Needed: 4,000 a year of a foot that keeps a spray drone's skid off the ground and stops it sliding.

- The skid is a smooth round aluminium tube, 20 mm across. Its centre line must run 15 mm above the ground.
- The foot is pushed on from the tube's end, past bends of 45 mm centre-line radius, to a straight stretch. It must then stay put without glue or screws.
- Four feet carry a full aircraft of 15.8 kg. The front pair takes most: about 47 N each at rest, and more when it lands.
- It may land on concrete, wet grass or stubble, with either side of the foot down.
- Sun, rain and water-based crop chemicals reach it every day.

A foot that has to stretch past a bend and then grip calls for rubber. EPDM stands sun, rain and water-based chemicals, and it is pressed in a split mould round a mandrel.

The bore is 19 mm on a 20 mm tube. That 5% stretch holds the foot without glue, yet lets it be worked along the tube. The outside is 30 mm across, which puts the tube's centre about 15 mm up.

Four ribs run round the 26 mm length, each 2.5 mm high on a 3 mm sleeve. They give edges that bite on grass and can flex a little on landing. Because the section is fully round, the foot works at any angle on the tube and needs no marking. The ribs' flanks slope, so they leave the split mould easily.

The part in FreeCAD (millimetres):

```python
"""Foot."""

import math
import FreeCAD as App
import Part
from FreeCAD import Vector

SKID_D = 20
SKID_Z = 15
FOOT_L = 26
FOOT_RIBS = 4


def outline(points):
    """A closed wire in the XZ plane through corners (x, z) or (x, z, radius)."""
    spots = [Vector(p[0], 0, p[1]) for p in points]
    corners = []
    for k, (p, spot) in enumerate(zip(points, spots)):
        come = (spot - spots[k - 1]).normalize()
        go = (spots[(k + 1) % len(spots)] - spot).normalize()
        turn = come.getAngle(go)
        r = p[2] if len(p) > 2 else 0
        run = r * math.tan(turn / 2)
        middle = spot + (go - come).normalize() * (r / math.cos(turn / 2) - r) if r else None
        corners.append((spot - come * run, middle, spot + go * run))
    edges = []
    for (a, middle, b), following in zip(corners, corners[1:] + corners[:1]):
        if middle is not None:
            edges.append(Part.Arc(a, middle, b).toShape())
        if (following[0] - b).Length > 1e-6:
            edges.append(Part.LineSegment(b, following[0]).toShape())
    return Part.Wire(edges)


def contour(points):
    """A half section (radius, z), to be revolved."""
    return Part.Face(outline(points))


def turned(points):
    return contour(points).revolve(Vector(0, 0, 0), Vector(0, 0, 1), 360)


pitch, r = FOOT_L / FOOT_RIBS, SKID_D / 2
ribs = []
for k in range(FOOT_RIBS):
    ribs += [
        (r + 2.5, k * pitch + 0.8),
        (SKID_Z, k * pitch + 2, 0.8),
        (SKID_Z, (k + 1) * pitch - 2, 0.8),
        (r + 2.5, (k + 1) * pitch - 0.8),
    ]

result = turned([(r - 0.5, 0), (r + 2.5, 0), *ribs, (r + 2.5, FOOT_L), (r - 0.5, FOOT_L)])
Part.show(result)
```
